- Sits against each end of a small magnet rotor and offers metal for correcting its balance.
- Datum: the core's end face, on the shaft's axis.
- Shaft seat: 9.03 mm. At the front end a shaft collar, 10.5 across, begins 2 mm from the core and locates it through this part.
- Magnets: ten round the core, from 16.5 to 20.5 across, ending level with the core. Their field must not be shorted, and they must not creep out.
- Room: fixed insulators stand round it at 21.2 across.
- Speed: up to 6000 rpm, both ways.
- Two per motor, 200,000 a year.

The ring lies over the ends of magnets of alternate polarity, and steel there would carry flux from one to the next. Brass doesn't, and at 8.5 g/cm³ it is heavy enough to be worth drilling.

It is a flat ring, 2 mm thick as the collar's distance asks, so it is blanked from C260 strip. The 9 mm bore is reamed, because it must press on the 9.03 seat and run true. The rim is 20 mm across: it covers nearly all of the magnets' ends and leaves 0.6 mm to the insulators.

Ten holes of 1.8 mm lie on a 14.5 mm circle. They mark where to correct: each can be opened further on the heavy side or plugged on the light one. A plug is worth about 0.04 g at 7.25 mm, or 0.3 g mm.

CAD program (CadQuery, mm):

```python
"""Balance ring."""

import cadquery as cq

POLES = 10
CORE_BORE = 9
BALANCE_D, BALANCE_T = 20, 2
BALANCE_HOLE, BALANCE_PCD = 1.8, 14.5


def ring(bore, outside, height):
    return cq.Workplane("XY").circle(outside / 2).circle(bore / 2).extrude(height)


balance = ring(CORE_BORE, BALANCE_D, BALANCE_T).cut(
    cq.Workplane("XY")
    .polarArray(BALANCE_PCD / 2, 0, 360, POLES)
    .circle(BALANCE_HOLE / 2)  # opened further or plugged to balance the rotor
    .extrude(BALANCE_T)
)

result = balance
```
